Ahead of each tyre of a ball-collecting robot, two steel rods hang on chains and brush the turf to loosen balls. This part carries both rods on one side.

Measured outward from the middle of its bolted foot, along a line swept 8 degrees forward:

- Chain lugs, 5 mm thick, are welded underneath at -70, +204, +266 and +494 mm. Each may lie up to 8 mm to either side of its station.
- The foot is a steel plate reaching from -35 to +35 mm, with its underside 270 mm above the ground.
- The chains' top bolts are 226 mm above the ground, 14 mm below this part.
- Worst load: the outermost chain snags and takes the robot's full pull on wet turf, 700 N to the rear.
- Wet grass.

Sixty are needed a year.

The snag decides the section. The outer chain pulls 459 mm beyond the foot's edge, so the bending is 700 x 0.459 = 321 N m.

A box tube of 30 x 30 mm with a 2 mm wall has a section modulus of about 1,860 mm³, which gives 172 MPa. S235 holds that. The 30 mm height also fills the space between the foot, at 270 mm, and the lugs' seat at 240 mm, so no packing is needed. Its flat faces suit both welds.

The tube is 616 mm long. It ends 36 mm beyond the inner chain and 16 mm beyond the outer one, so the last lug still has metal past its weld.

It is sawn square. The open ends are broken by 0.3 mm, because people walk past them, and the tube is painted together with its foot and lugs.

The model, in CadQuery:

```python
"""Hanger. x runs outward from the tube's inner end, so the middle of the foot is at x = 106; z = 0 is at half the tube's height."""

import cadquery as cq

EDGE_BREAK = 0.3
HANGER = 30
HANGER_L = 616
FRAME_WALL = 2

width = HANGER
height = HANGER
wall = FRAME_WALL
length = HANGER_L
edge_break = EDGE_BREAK

bore = (
    cq.Workplane("YZ")
    .rect(width - 2 * wall, height - 2 * wall)
    .extrude(length)
    .edges("|X")
    .fillet(0.5 * wall)
)

result = (
    cq.Workplane("YZ")
    .rect(width, height)
    .extrude(length)
    .edges("|X")
    .fillet(1.5 * wall)
    .cut(bore)
    # square ends, inside and out
    .faces("|X")
    .edges()
    .chamfer(edge_break)
)
```
